The process head of a metal printer is bolted to a 15 mm plate that stands in front of a thicker back plate. A dowelled aluminium cheek, 73 mm deep, locates one side of it. Two of the parts wanted here hold the other side at the same distance, 274 mm apart in height, each on an M8 screw that runs from the front plate into the back plate. A motor must pass between them during service, so they may not be joined. If the bed runs into the head at full drive force, 4,300 N act 215 mm in front of the back plate, and half of that moment falls on this pair: 1.7 kN along each. The chamber is warm and dry. 160 a year.

Each of these only has to keep two plates 73 mm apart, because the cheek does the locating. A sleeve round the M8 screw is enough: 20 mm outside, 9 mm bore, square ends.

The section is 250 mm2. An M8 screw drawn up to about 16 kN puts 64 MPa on it, roughly a quarter of the yield of 6061-T6. The 1.7 kN of a crash stays well below that clamping force, so the joint doesn't open. With the pair 274 mm apart, 254 mm stays free between them for the motor.

Aluminium matches the cheek, so both sides of the head plate grow alike as the chamber warms and the head doesn't swing. The length is what counts: it has to match the cheek's 73 mm, so the ends are faced on the lathe.

CAD program (CadQuery, mm):

```python
"""Head post. The two carry the other side of the head plate; the Z motor passes between them."""

import cadquery as cq

BACK_Y = 155
HEAD_Y = -60
NECK_BACK = 20
BRACKET_L = 32
CELL_L = 75
HEAD_PLATE_Y = HEAD_Y + NECK_BACK + BRACKET_L + CELL_L
HEAD_PLATE = (394, 310, 15)
HEAD_POST_D = 20
CHEEK_D = BACK_Y - HEAD_PLATE_Y - HEAD_PLATE[2]
CLEARANCE = {3: 3.4, 4: 4.5, 5: 5.5, 6: 6.6, 8: 9}

d = HEAD_POST_D
bore = CLEARANCE[8]
length = CHEEK_D

result = cq.Workplane("XY").circle(d / 2).circle(bore / 2).extrude(length)
```
